Needed: a guard for the sensor side of a sheet metal clamp, 1,000 a year. It takes blows from panels and shuts in a pivot pin and a sliding block.

From the pivot axis, x back and z up: the 8 mm pivot pin ends at 0, 0. An 11 mm square block slides along z 0 between x 12.4 and 36.1, and a 6 mm pin in its middle has to pass out through the guard to drive a lever. M6 screws sit at (3.3, ±12.7) and (21.1, −12.7). The user sets the guard up to 13 mm forward, and the pins must stay free or trapped, as above, at each setting.

A cover stands on the same wall. Its feet take up x beyond 33.8 above z 15.6, and x beyond 42 below z −16.2. Its nose takes up what lies above z 21.8 in front of x 3.5, and its rear wall starts at x 62. Screw heads and guard have 10 mm of depth, the guard alone 3.3.

The driving pin must pass while its neighbours stay in, so the widths of the middle slot matter most. In front it is 7 mm: the 6 mm pin runs free, and when the plate is set forward over the 8 mm pivot pin, the rims still hold that pin. Behind x 21.1 it opens to 8 mm, which gives the driving pin room if the plate is clamped a little askew, and still traps the 11 mm block. It runs to x 49.1, the pin's rearmost place plus 13 mm of setting.

The upper screw slot is 6.6 wide. The lower is 6.4 and holds two screws, so it lines the plate up.

The outline is cut back to a 17 mm tongue to miss the cover's feet; the lower heel ends at x 40, 2 mm short of one. The top edge, at z 21.3, passes 0.5 mm under the cover's nose, and the tongue ends at x 58, 4 mm short of its rear wall.

It is laser cut from C45, hardened, and 2.7 mm thick, which with 6 mm screw heads stays within 10.

The model, in OpenSCAD:

```openscad
// Far impact plate. Cut back round the sensor cover's bosses; the rims of its middle slot still trap slider and pivot pin.

$fn = 96;
eps = 0.01;

PIN_CLOSED_X = 34.9;  // the driver pin where the empty tips meet
PIN_OPEN_X = 12.4;    // and at the bore's front end
OVERTRAVEL = 1.2;     // air draws the piston this much further, into the play and spring of the jaws
PLATE_T = 2.7;
PLATE_SLOT_W = 6.6;
PLATE_SLIDE = 13.0;
PLATE_R = 6.0;
PLATE_EDGE_R = 0.5;
SCREW_X = 3.3;
SCREW_PITCH_X = 17.8;
SCREW_PITCH_Z = 25.4;
PLATE_FRONT_X = -15.7;
FAR_PLATE_H = 42.6;
FAR_SHOULDER_X = 17.5;
FAR_TONGUE_W = 17.0;
FAR_TONGUE_ROOT_X = 28.0;
FAR_TONGUE_END_X = 58.0;
FAR_HEEL_X = 40.0;
PIN_SLOT_W = 7.0;
FAR_GUIDE_W = 6.4;  // ISO 273 fine: the lower slot lines the far plate up on its two screws
PIN_ROOM_W = 8.0;   // behind the last screw the middle slot widens, so that a plate clamped askew in its screws' play clears the driver pin
PIN_HOME_X = PIN_CLOSED_X + OVERTRAVEL;

function xy(c) = [c[0], c[1]];
function unit(v) = v / norm(v);

// An outline from its clockwise corners (u, v, radius), drawn in by inset.
function rounded(corners, inset = 0) = [
    for (i = [0 : len(corners) - 1])
        let (
            n = len(corners),
            p = xy(corners[i]),
            r = corners[i][2],
            from = unit(p - xy(corners[(i + n - 1) % n])),
            to = unit(xy(corners[(i + 1) % n]) - p),
            turn = atan2(cross(from, to), from * to),
            side = sign(turn),  // 1 at an inner corner, -1 at an outer one
            centre = p - r * tan(abs(turn) / 2) * from + side * r * [-from[1], from[0]],
            start = atan2(from[1], from[0]) - side * 90,
            steps = ceil($fn * abs(turn) / 360)
        )
        for (k = [0 : steps])
            let (a = start + turn * k / steps)
            centre + (r + side * inset) * [cos(a), sin(a)]
];

// A plate with its upper and lower edges rounded.
module rounded_plate(corners, thickness, edge_r) {
    steps = $fn / 8;
    // (inset, height) up the rim
    rim = concat(
        [for (k = [0 : steps]) let (a = 90 * k / steps)
            [edge_r * (1 - sin(a)), edge_r * (1 - cos(a))]],
        [for (k = [0 : steps]) let (a = 90 * k / steps)
            [edge_r * (1 - cos(a)), thickness - edge_r * (1 - sin(a))]]
    );
    n = len(rounded(corners));
    last = len(rim) - 1;

    polyhedron(
        points = [for (s = rim) for (p = rounded(corners, s[0])) [p[0], p[1], s[1]]],
        faces = concat(
            [[for (i = [n - 1 : -1 : 0]) i]],
            [for (k = [0 : last - 1]) for (i = [0 : n - 1])
                [k * n + i, k * n + (i + 1) % n, (k + 1) * n + (i + 1) % n]],
            [for (k = [0 : last - 1]) for (i = [0 : n - 1])
                [k * n + i, (k + 1) * n + (i + 1) % n, (k + 1) * n + i]],
            [[for (i = [0 : n - 1]) last * n + i]]
        )
    );
}

// Drawn in the clamp's x and z; slots are (from, to, z, width).
module impact_plate(corners, slots) {
    difference() {
        rounded_plate(corners, PLATE_T, PLATE_EDGE_R);
        for (s = slots)
            translate([0, 0, -eps])
                linear_extrude(PLATE_T + 2 * eps)
                    hull()
                        for (x = [s[0], s[1]])
                            translate([x, s[2]])
                                circle(d = s[3]);
    }
}

half = FAR_PLATE_H / 2;
tongue = FAR_TONGUE_W / 2;
last_screw = SCREW_X + SCREW_PITCH_X;
corners = [
    [PLATE_FRONT_X, half, PLATE_R],
    [FAR_SHOULDER_X, half, 3],
    [FAR_TONGUE_ROOT_X, tongue, 3],
    [FAR_TONGUE_END_X, tongue, PLATE_R],
    [FAR_TONGUE_END_X, -tongue, PLATE_R],
    [FAR_HEEL_X, -tongue, 2],
    [FAR_HEEL_X, -half, 3],
    [PLATE_FRONT_X, -half, PLATE_R]
];

impact_plate(corners, [
    [SCREW_X, SCREW_X + PLATE_SLIDE, SCREW_PITCH_Z / 2, PLATE_SLOT_W],
    [SCREW_X, last_screw + PLATE_SLIDE, -SCREW_PITCH_Z / 2, FAR_GUIDE_W],
    [PIN_OPEN_X, last_screw, 0, PIN_SLOT_W],
    [last_screw, PIN_HOME_X + PLATE_SLIDE, 0, PIN_ROOM_W]
]);
```
